- Insulates one stator slot from its coil in a motor on a 400 V inverter.
- Slot, measured from the shaft axis: round bottom of 3.2 radius centred at 29.66; flanks closing toward the bore at 10° a side; tooth tips begin at 22.5. The steel stack is 115 long.
- The coil's wires are drawn in through the slot mouth after the liner and bend away just beyond each end of the stack.
- A separate closing strip will lie inside the liner near the mouth.
- Winding insulation class F, 155 °C; varnished afterwards.
- 18 a motor, 90,000 a year.

The liner has to cover steel wherever a wire could touch it, and steal little room from the copper. I use class F PET laminate, 0.25 thick, cut flat on a steel-rule die and formed hot into a U, so it keeps its shape while wires are pulled past.

Its round back has a 3.18 outer radius, 0.02 less than the slot, and slides in from the end. The legs lie along the flanks, 6.65 long, and stop just short of the tooth tips at 22.5. They can't catch there, and the closing strip covers what is left.

At 120 long it stands 2.5 out of the stack at each end. This keeps the wires off the sharp end sheet where they turn, and lengthens the surface path from copper to steel.

The part in build123d (millimetres):

```python
"""Slot liner. The origin is the centre of its round back, 29.66 from the shaft axis, which lies toward -x; the length runs along -z."""

from math import cos, radians, sin
from build123d import *

SHEET_T = 0.5
STATOR_SHEETS = 230
STACK_L = STATOR_SHEETS * SHEET_T
SLOTS = 18
SLOT_R = 3.2
SLOT_PITCH = 360 / SLOTS
LINER_T, LINER_CUFF, LINER_LEG, LINER_PLAY = 0.25, 2.5, 6.65, 0.02  # its legs end under the tooth tips
LINER_L = STACK_L + 2 * LINER_CUFF


def polar(radius, angle):
    return radius * cos(radians(angle)), radius * sin(radians(angle))


def folded_film(outer, thickness, leg, way):
    """A U about the origin, whose legs lie along the slot's flanks: toward the bore (way -1) or away from it (1)."""
    inner, lean = outer - thickness, SLOT_PITCH / 2
    with BuildSketch() as section:
        Circle(outer)
        Circle(inner, mode=Mode.SUBTRACT)
        Polygon((0, 0), *[polar(2 * outer, a) for a in ((-90 - lean, -30, 30, 90 + lean) if way > 0 else (90 + lean, 180, -90 - lean))], align=None, mode=Mode.SUBTRACT)
        for side in (1, -1):
            with Locations(Pos(*polar((outer + inner) / 2, side * (90 + lean))) * Rot(0, 0, side * lean)):
                Rectangle(leg, thickness, align=(Align.MIN if way > 0 else Align.MAX, Align.CENTER))
    return section.sketch


with BuildPart() as liner:
    extrude(folded_film(SLOT_R - LINER_PLAY, LINER_T, LINER_LEG, -1), amount=-LINER_L)

result = liner.part
```
